A clean-room cabinet's removable top section, 1900 mm wide and 700 mm deep, needs 120 outer skins a year for its rear and both ends, from 1990 mm above the floor (2120 mm beyond the near 650 mm of width) up to 2448 mm. Flush 2 mm panels fill it: 451x376, 959x246 and 206x184 mm on the rear, centred 267.5, 1133.5 and 1755 mm from the near end at heights of 2220, 2285 and 2316 mm, and 616x376 and 564x236 mm amid the near and far ends at 2220 and 2285 mm. The seat frame behind has M4 threads at 2428 mm on the rear, 1087, 1127, 1568 and 1608 mm from the near end, and on the near end 42, 82, 545 and 585 mm from the docking face at 2430 mm and 680 mm from it at 2014 and 2054 mm.

The cabinet's rear corners are in plain view, so I want no seam on them. Rear and ends come from one blank of DC01, about 3.3 m long, cut by laser and folded twice. The corners get an inside radius of 2 mm, one sheet thickness, and need no welding or dressing.

The skin is 2 mm thick like the panels, so panels that lie on the seat frame behind come out flush.

Each of the five openings is 4 mm larger than its panel both ways, which leaves an even 2 mm gap. The bars between and around them are mostly about 40 mm wide. The narrowest, between the two far openings on the rear, has 35 mm; the seat frame behind it keeps it straight.

The lower edge steps up from 1990 to 2120 mm at 650 mm from the near end, to follow the section's underside. Ten holes of 4.5 mm match the M4 threads of the seat frame.

The part in CadQuery (millimetres):

```python
"""Rear top frame."""

import cadquery as cq

SHEET = 2
CLEAR = {4: 4.5}


def middle(rect):
    return (rect[0] + rect[1]) / 2, (rect[2] + rect[3]) / 2


def extent(rect):
    return rect[1] - rect[0], rect[3] - rect[2]


def around(point, width, height):
    return point[0] - width / 2, point[0] + width / 2, point[1] - height / 2, point[1] + height / 2


def grid(us, vs):
    return [(u, v) for u in us for v in vs]


WIDTH, CABINET_DEPTH, CABINET_HEIGHT = 1900, 700, 2450
TOWER = 650
NEAR_SEAM = 1990
FAR_SEAM = 2120
EAVES = CABINET_HEIGHT - SHEET
END = cq.Plane.named("XZ")  # u = x
REAR = cq.Plane((-CABINET_DEPTH, 0, 0), (0, -1, 0), (-1, 0, 0))  # u = -y
FAR_END = cq.Plane((0, WIDTH, 0), (-1, 0, 0), (0, 1, 0))  # u = -x
END_CLEAR = (-660, -40)
FILTER_OPENING = (*END_CLEAR, 2030, 2410)
END_TOP_BLANKS = [*grid([-680], (2014, 2054)), *grid((-585, -545, -82, -42), [2430])]
RELAY_OPENING = (-608, -40, 1710, 1950)  # on the rear, below this skin; the far end's opening has the same size
PLENUM_OPENING = around((350, 2285), *extent(RELAY_OPENING))
UPPER_STEP = (-WIDTH, -TOWER, NEAR_SEAM, FAR_SEAM)
REAR_FILTER_OPENING, DUCT_OPENING, EXHAUST_OPENING = (-495, -40, 2030, 2410), (-1615, -652, 2160, 2410), (-1860, -1650, 2222, 2410)
REAR_TOP_OPENINGS = [REAR_FILTER_OPENING, DUCT_OPENING, EXHAUST_OPENING]
REAR_BLANKS = grid((-1608, -1568, -1127, -1087), [2428])


def window(wall, rect, thick=SHEET):
    return cq.Workplane(wall).center(*middle(rect)).rect(*extent(rect)).extrude(-thick)


def holes(wall, diameter, points):
    return cq.Workplane(wall).pushPoints(points).circle(diameter / 2).extrude(-SHEET)


def upright(inset, bend):
    """A solid block that reaches the front, its two rear corners rounded to the bend."""
    return (
        cq.Workplane("XY")
        .box(CABINET_DEPTH - inset, WIDTH - 2 * inset, EAVES - NEAR_SEAM, centered=False)
        .translate((inset - CABINET_DEPTH, inset, NEAR_SEAM))
        .edges("|Z and <X")
        .fillet(bend)
    )


# Three walls of one blank, folded at the rear corners
piece = upright(0, 2 * SHEET).cut(upright(SHEET, SHEET))

# The rear and far end walls stop at the upper seam beyond the tower
piece = piece.cut(window(REAR, UPPER_STEP, CABINET_DEPTH))

for opening in REAR_TOP_OPENINGS:
    piece = piece.cut(window(REAR, opening))
piece = piece.cut(holes(REAR, CLEAR[4], REAR_BLANKS))

piece = piece.cut(window(END, FILTER_OPENING)).cut(holes(END, CLEAR[4], END_TOP_BLANKS))
piece = piece.cut(window(FAR_END, PLENUM_OPENING))

result = piece
```
